We need 2,000 rear walls a year for an indoor controller, between side panels 193 mm apart, a floor underside 2.4 up and a cover 108.8 up. Seen from behind, in mm right/up from the case's lower middle, each carries an 80 mm fan at -5.5/67.8 (M4 on 71.5 square), its leads (not its plug) entering at 38.5/44.2; receptacles at -65.2/59.4, 54.2/65.6 (bore 26, M3 on 27 square) and 73.7/26 (34, 31.75), each pushed with 100 N; a 30x15 breaker at -69.4/92.2, M3 screws 38 apart; a 22 mm plug at 80/94.4; and access to sockets, 55x20 at -60.5/15 and 34x17.5 at -10/15.3. A plated, earthed shelf behind takes M3 screws at -72/35 and 44.7/35 and the M4 earth screw at -83.6/35; some 10 mm inside lie M3 floor screws at ±33 and ±84, M4 side screws 13 and 84 up, M4 cover screws 100 up and on top at 48.

At 2,000 walls a year, I turret-punch and bend 1.2 mm galvanised steel, which needs no press tool of its own. The powder coat leaves out the lands round the screws, which carry the earth.

Two side flanges, a foot under the floor and a top tab take the neighbours' screws. A full-width top bend would start 0.8 mm above the fan opening, so the tab is 20 mm wide and stands beside it. The foot's bend starts only 1.6 mm below the 55 mm socket window, where a V die needs about 3 mm or the window's edge bulges. I therefore fold the foot first, on a swing folder, which clamps the wall right down to the bend and so holds that edge flat. The clamp stays within the wall's width and below the fan's collars, which begin 29 mm up; the M3 nuts are pressed in afterwards.

The sheet alone gives an M4 screw 1.7 turns. Drawn collars make the thread 2.3 mm long, 3.3 turns, and point inward so that fan, sides and cover lie flat. The receptacles get pressed M3 nuts.

A 2 mm slot joins the fan opening to the lead hole: the plug passes the opening, then the leads slide across. An 11 mm hole lets the earth screw's 8 mm head bear on the plated shelf, not on paint. The wall's give under 100 N is to be tested.

The model, in CadQuery:

```python
"""Rear panel."""

import math
import cadquery as cq

W, H = 196, 110
T, R = 1.2, 1  # sheet, inner bend radius
PLAY = 0.3  # inside each flank of the cover, for the coat and the bends
INNER = W / 2 - T - PLAY  # half the width between the side panels
RELIEF = R + 1.5 * T  # from a flange's outer face to the end of its relief
FLANGE, TAB, TAB_SLOT, TAB_TOP = 18, 20, 2, H - T - 0.2  # the wall's flanges, top tab and top edge
COLLAR = 1.1  # height of the drawn and tapped collars
CLEAR = {3: 3.4, 4: 4.5}
CLINCH_D = 4.2  # shank of the pressed nuts
SLOT_L = 19
SLOT_W = 2
FAN_AT = (-5.5, 67.8)
FAN_PITCH = 71.5
FAN_OPENING = 76
GROMMET_AT = (38.5, 44.2)
GROMMET_D = 5
LEAD_SLOT_AT = (GROMMET_AT[0] - SLOT_L / 2, GROMMET_AT[1])  # the fan's plug passes the opening, its leads this slot
MAINS_AT, MOTOR_AT, BEARING_AT = (-65.2, 59.4), (54.2, 65.6), (73.7, 26)
SHELL_18 = dict(flange=35, pitch=27, back=25.4, hole=26, d=28.58, bore=24, long=22)  # MIL-DTL-5015 shell 18, thread 1-1/8-18
SHELL_22 = dict(flange=39.7, pitch=31.75, back=33.6, hole=34, d=34.9, bore=30.5, long=17)  # MIL-DTL-26482 bayonet shell 22
BREAKER_AT = (-69.4, 92.2)
BREAKER_PITCH = 38
PLUG_AT, PLUG_D = (80, 94.4), 22
EARTH_AT, EARTH_D, EARS_X, EARS_Z = (-83.6, 35), 11, (-72, 44.7), 35  # the earth screw sits in the plated shelf, behind a hole
SERIAL_AT = (-10, 15.3)
REAR_WINDOWS = [(-60.5, 15, 55, 20), (*SERIAL_AT, 34, 17.5), (*BREAKER_AT, 30, 15)]
REAR_OPENINGS = [(FAN_AT, FAN_OPENING), (PLUG_AT, PLUG_D), (GROMMET_AT, GROMMET_D), (MAINS_AT, SHELL_18["hole"]),
                 (MOTOR_AT, SHELL_18["hole"]), (BEARING_AT, SHELL_22["hole"]), (EARTH_AT, EARTH_D)]


def grid(xs, ys):
    return [(x, y) for x in xs for y in ys]


def corners(at, dx, dy):
    return grid((at[0] - dx / 2, at[0] + dx / 2), (at[1] - dy / 2, at[1] + dy / 2))


SIDE_Y, COVER_Z, SIDE_Z = 10, 100, 84
REAR_LOW = (SIDE_Y, 13)
REAR_TAB = (48, 11)
REAR_SEATS = grid([SIDE_Y], (SIDE_Z, COVER_Z))
FAN_SEATS = corners(FAN_AT, FAN_PITCH, FAN_PITCH)
SHELL_SEATS = [p for at, shell in ((MAINS_AT, SHELL_18), (MOTOR_AT, SHELL_18), (BEARING_AT, SHELL_22))
               for p in corners(at, shell["pitch"], shell["pitch"])]
BREAKER_SEATS = [(BREAKER_AT[0] + s * BREAKER_PITCH / 2, BREAKER_AT[1]) for s in (-1, 1)]
EAR_SEATS = [(x, EARS_Z) for x in EARS_X]
TRAY_SEATS = [(x, 10) for x in (-84, -33, 33, 84)]


def angle(width, edge, base):
    """Bent sheet: an upright from its free edge to the outer face of its flange."""
    s = math.copysign(1, edge - base)
    return (
        cq.Workplane("YZ")
        .moveTo(0, edge)
        .lineTo(0, base + s * (R + T))
        .tangentArcPoint((R + T, base), relative=False)
        .lineTo(FLANGE, base)
        .lineTo(FLANGE, base + s * T)
        .lineTo(R + T, base + s * T)
        .tangentArcPoint((T, base + s * (R + T)), relative=False)
        .lineTo(T, edge)
        .close()
        .extrude(width / 2, both=True)
    )


def channel(half, low, high):
    """Upright U section: half its outer width, its lower and upper ends."""
    outside = (
        cq.Workplane("XY", origin=(0, 0, low))
        .box(2 * half, FLANGE, high - low, centered=(True, False, False))
        .edges("|Z and <Y")
        .fillet(R + T)
    )
    inside = (
        cq.Workplane("XY", origin=(0, T, low))
        .box(2 * (half - T), FLANGE, high - low, centered=(True, False, False))
        .edges("|Z and <Y")
        .fillet(R)
    )
    return outside.cut(inside)


def collars(body, face, points, d):
    """Tapped collars, drawn out of the back of the sheet."""
    drawn = face.workplane(offset=-T).pushPoints(points).circle((d + T) / 2).extrude(-COLLAR)
    tapped = face.pushPoints(points).circle(d / 2).extrude(-(T + COLLAR))
    return body.union(drawn).cut(tapped)


def end_wall(tab_x):
    """A wall with two side flanges, a foot flange and a top tab, all towards +y."""
    half, low, high = INNER - RELIEF, T + RELIEF, H - T - RELIEF
    wall = angle(2 * half, TAB_TOP, T).union(channel(INNER, low, high))  # foot folded first, the wall clamped
    notch = (
        cq.Workplane("XY", origin=(tab_x, 0, high))
        .box(TAB + 2 * TAB_SLOT, FLANGE, RELIEF, centered=(True, True, False))
    )
    tab = angle(TAB, high, H - T).translate((tab_x, 0, 0))
    return wall.cut(notch).union(tab)


panel = end_wall(REAR_TAB[0])

back = cq.Workplane("XZ")
for at, d in REAR_OPENINGS:
    panel = panel.cut(back.pushPoints([at]).circle(d / 2).extrude(-T))
for x, z, wide, high in REAR_WINDOWS:
    panel = panel.cut(back.pushPoints([(x, z)]).rect(wide, high).extrude(-T))
panel = panel.cut(back.pushPoints([LEAD_SLOT_AT]).slot2D(SLOT_L, SLOT_W).extrude(-T))

panel = panel.cut(back.pushPoints(BREAKER_SEATS + EAR_SEATS).circle(CLEAR[3] / 2).extrude(-T))
panel = panel.cut(
    cq.Workplane("XY", origin=(0, 0, T)).pushPoints(TRAY_SEATS).circle(CLEAR[3] / 2).extrude(T)
)

side_seats = [REAR_LOW] + REAR_SEATS
panel = collars(panel, cq.Workplane("YZ", origin=(INNER, 0, 0)), side_seats, 4)
panel = collars(panel, cq.Workplane("ZY", origin=(-INNER, 0, 0)), [(z, y) for y, z in side_seats], 4)
panel = collars(panel, cq.Workplane("XY", origin=(0, 0, H - T)), [REAR_TAB], 4)
panel = collars(panel, back, FAN_SEATS, 4)

panel = panel.cut(back.pushPoints(SHELL_SEATS).circle(CLINCH_D / 2).extrude(-T))

result = panel
```
